- Job: hold the front bearing of a small motor in line with its tube, and carry a sensor board in front.
- Datum: the plane 3 mm behind the board's back, where the board's two spacers stand; distances run rearward. Angles run clockwise from the top, seen from the front.
- Tube: has an inner web with its front face at 7 mm, 28 mm bore, 7.5 mm thick. It has three M2.5 threads at 16.5 mm radius, at 30°, 150° and 270°. The tube's bore in front of the web is 38 mm.
- Bearing 696 (15 x 5): from 5 to 10 mm, free to slide. A wave spring, 14.7 mm across and 2.5 mm high when fitted, pushes it rearward with 20 N.
- Shaft: 5.8 mm across in front of the bearing.
- Board: two M2 x 12 screws at 11.7 mm radius, opposite each other, at 0° and 180°. Under their heads lie the 2 mm feet of a wire guard, the 1.6 mm board and the 3 mm spacers, so 5.4 mm of each screw enters the plate.
- Three motor wires in bushes 2.95 mm across pass at 11.7 mm radius, 20° apart, the middle one at -55°.
- It works in oil at up to 60 MPa, and the oil must get through freely.
- Yearly need: 200.

In oil there is no corrosion to resist and the load is only 20 N plus the rotor's side forces, so 6061 aluminium is enough and cuts quickly. It is turned, with pilot and bearing seat in one chucking, because these two set the shaft's line.

The pilot, 27.97 mm across and 4 mm long, centres in the web. A flange 3 mm thick takes three M2.5 screws. In front of it the boss is only 28 mm across: the 4.5 mm screw heads at 16.5 mm radius reach in to 14.25 mm and just clear it.

The 15 mm seat runs from the rear to a floor at 2.5 mm, which gives the spring its 2.5 mm in front of the bearing. A 10 mm bore passes the shaft.

Three 3 mm holes take the wire bushes and three more let oil through. The board's M2 threads are blind, 6.2 mm deep.

CAD program (CadQuery, mm):

```python
"""Bearing plate.

z = 0 is the brief's datum; z runs rearward and x is up.
WEB_AT, FRONT_BEARING_AT and PLATE_AT count from a plane 33 mm in front of that datum.
"""

from math import cos, radians, sin, tan
import cadquery as cq

CLOSE = 0.03  # off a pilot that centres a bearing or a rotor
LEAD = 0.5  # lead-in chamfer
EDGE = 0.3  # broken edge
DRILL_POINT = 118
PITCH = {2: 0.4, 2.5: 0.45, 3: 0.5, 4: 0.7, 6: 1}  # ISO 261 coarse
SCREW_CLEAR = 2.9
SCREW_GRIP = 3
WEB_AT = 40
WEB_BORE = 28
LEAD_R = 11.7
LEAD_ANGLE = -55
LEAD_STEP = 20
LEAD_ANGLES = [LEAD_ANGLE + k * LEAD_STEP for k in (-1, 0, 1)]
FRONT_BEARING, FRONT_BEARING_AT = (6, 15, 5), 38  # 696
WAVE_ROOM = 2.5
PLATE_BOSS_L, PLATE_PILOT_L, PLATE_D, PLATE_BORE = 4, 4, 37.6, 10
PLATE_AT, PLATE_L = WEB_AT - SCREW_GRIP - PLATE_BOSS_L, PLATE_BOSS_L + SCREW_GRIP + PLATE_PILOT_L
PLATE_SCREW_R, PLATE_SCREW_COUNT, PLATE_SCREW_ANGLE = 16.5, 3, 30
PASSAGE_D = 3
OIL_ANGLES = (60, 120, 240)
BOARD_SCREW_M = 2
BOARD_SCREW_R = LEAD_R
BOARD_TAPPED = 6.2
BOARD_DRILLED = 7.2


def polar(radius, angle):
    return radius * cos(radians(angle)), radius * sin(radians(angle))


def point_length(d):
    return d / 2 / tan(radians(DRILL_POINT / 2))


def tapped_hole(m, tapped, drilled):
    """A blind thread down from z = 0, with its tap drill."""
    core = m - PITCH[m]
    tip = drilled + point_length(core)
    return (
        cq.Workplane("XZ")
        .polyline([(0, 0), (0, -tip), (core / 2, -drilled), (core / 2, -tapped), (m / 2, -tapped), (m / 2, 0)])
        .close()
        .revolve(360, (0, 0, 0), (0, 1, 0))
    )


pilot, floor = WEB_BORE - CLOSE, FRONT_BEARING_AT - WAVE_ROOM - PLATE_AT
board_hole = tapped_hole(BOARD_SCREW_M, BOARD_TAPPED, BOARD_DRILLED).rotate((0, 0, 0), (1, 0, 0), 180)

plate = (
    cq.Workplane("XY")
    .circle(WEB_BORE / 2)
    .extrude(PLATE_BOSS_L)
    .faces("<Z")
    .edges()
    .chamfer(EDGE)
    .faces(">Z")
    .workplane()
    .circle(PLATE_D / 2)
    .extrude(SCREW_GRIP)
    .faces(">Z")
    .edges()
    .chamfer(LEAD)
    .faces(">Z")
    .workplane()
    .circle(pilot / 2)
    .extrude(PLATE_PILOT_L)
    .faces(">Z")
    .edges()
    .chamfer(EDGE)
    .faces(">Z")
    .workplane()
    .cboreHole(PLATE_BORE, FRONT_BEARING[1], PLATE_L - floor)
    .faces(">Z")
    .edges(cq.selectors.RadiusNthSelector(0))
    .chamfer(LEAD)
)
plate = (
    plate.copyWorkplane(cq.Workplane("XY", origin=(0, 0, PLATE_L)))
    .polarArray(PLATE_SCREW_R, PLATE_SCREW_ANGLE, 360, PLATE_SCREW_COUNT)
    .hole(SCREW_CLEAR)
    .pushPoints([polar(LEAD_R, a) for a in (*LEAD_ANGLES, *OIL_ANGLES)])
    .hole(PASSAGE_D)
)
for angle in (0, 180):
    plate = plate.cut(board_hole.translate((*polar(BOARD_SCREW_R, angle), 0)))

result = plate
```
